This wall closes the back of a robot cell's control cabinet and carries its connections. It stands between side walls whose inner faces are 376 mm apart, from the deck at 118 mm above the floor to the roof at 1,153 mm; inside, the side walls' own flanges begin 35 mm from the back. Measured from the centreline (plus is right, seen from the front) and the floor, it takes three M20 glands and an M20 air inlet at x = ±35 and ±105, z = 200; two M16 sockets at x = -95 and -60, z = 400; a 0.45 kg air regulator on two M6 screws at x = 60 and 110, z = 560; an M4 earth stud at x = -60, z = 680; and an outlet filter at x = 0, z = 950, whose body is 124 mm square with M4 screws on a 148 mm square. Indoor dust; 150 a year.

The wall carries little, so flatness and well-placed holes matter more than strength. I choose 2 mm DC01: one laser program cuts the outline and every opening, and two bends finish the shape.

Each upright edge is turned inward by 90°, with a 22 mm flat lap for spot welds to the side wall. With its bend the lap reaches 26 mm in, so it stays clear of the side walls' flanges at 35 mm. The laps also stiffen the 1,035 mm height. Across the bends the wall is 376 mm wide and fits between the side walls.

Gland and inlet holes are 20.2 mm, socket holes 16.2 mm and the regulator's holes 6.6 mm. The filter gets a 126 mm square window, 1 mm clear along each side and 0.17 mm at the corners, which are rounded by 3 mm, and four 4.5 mm holes. The stud is pressed into a 4 mm hole. Cut edges are broken by 0.3 mm, then the welded cabinet is powder-coated, with the earth stud and the sheet round it masked, so that the earth lead meets bare metal.

The model, in CadQuery:

```python
"""Rear wall. x is the brief's x, y is the height above the floor (the brief's z), and z runs into the cabinet from the outer face."""

import cadquery as cq

CLEARANCE = {3: 3.4, 4: 4.5, 5: 5.5, 6: 6.6, 8: 9, 10: 11, 12: 13.5}
EDGE_BREAK = 0.3  # on cut edges that a hand meets; sheets too large for the tumbler are brushed by hand
GLAND_HOLE = 20.2
GUARD_HOLE = 16.2
BASE_GAP = 12
RAIL_H = 100
DECK_T = 6
DECK_Z = BASE_GAP + RAIL_H + DECK_T
SHEET, SHEET_R = 2, 2
BEND = SHEET + SHEET_R
CAB_W = 380
CAB_TOP = 1153
LAP = 22
FILTER_CUT = 126
FILTER_SCREWS = 148
OUTLET_Z, GLAND_Z, GLAND_X = 950, 200, (-105, -35, 35, 105)
GUARD_X, GUARD_Z = (-95, -60), 400  # sockets for a scanner or light curtain at each station
EARTH_X, EARTH_Z = -60, 680  # earth stud
AIR_X = 85
AIR_Z = 560
AIR_SCREWS = 50

half = CAB_W / 2 - SHEET - BEND
height = CAB_TOP - DECK_Z

window = (
    cq.Workplane("XY")
    .moveTo(0, OUTLET_Z)
    .rect(FILTER_CUT, FILTER_CUT)
    .extrude(SHEET)
    .edges("|Z")
    .fillet(3)
)

screws = [(a * FILTER_SCREWS / 2, OUTLET_Z + b * FILTER_SCREWS / 2) for a in (-1, 1) for b in (-1, 1)]

plate = (
    cq.Workplane("XY")
    .moveTo(0, (DECK_Z + CAB_TOP) / 2)
    .rect(2 * half, height)
    .extrude(SHEET)
    .cut(window)
    .faces("|Z")
    .edges()
    .chamfer(EDGE_BREAK)
    .pushPoints(screws)
    .circle(CLEARANCE[4] / 2)
    .cutThruAll()
    .pushPoints([(x, GLAND_Z) for x in GLAND_X])
    .circle(GLAND_HOLE / 2)
    .cutThruAll()
    .pushPoints([(x, GUARD_Z) for x in GUARD_X])
    .circle(GUARD_HOLE / 2)
    .cutThruAll()
    .pushPoints([(AIR_X - AIR_SCREWS / 2, AIR_Z), (AIR_X + AIR_SCREWS / 2, AIR_Z)])
    .circle(CLEARANCE[6] / 2)
    .cutThruAll()
    .pushPoints([(EARTH_X, EARTH_Z)])
    .circle(4 / 2)
    .cutThruAll()
)

# The bend keeps its full section a little way into the plate and the lip, where their edge breaks end
bend = (
    cq.Workplane("XZ", origin=(0, DECK_Z, 0))
    .moveTo(half - EDGE_BREAK, 0)
    .lineTo(half, 0)
    .tangentArcPoint((half + BEND, BEND), relative=False)
    .lineTo(half + BEND, BEND + EDGE_BREAK)
    .lineTo(half + SHEET_R, BEND + EDGE_BREAK)
    .lineTo(half + SHEET_R, BEND)
    .tangentArcPoint((half, SHEET), relative=False)
    .lineTo(half - EDGE_BREAK, SHEET)
    .close()
    .extrude(-height)
)

lip = (
    cq.Workplane("XY")
    .box(SHEET, height, LAP, centered=False)
    .translate((half + SHEET_R, DECK_Z, BEND))
    .faces("|X")
    .edges()
    .chamfer(EDGE_BREAK)
)

flange = bend.union(lip)

result = plate.union(flange).union(flange.mirror("YZ"))
```
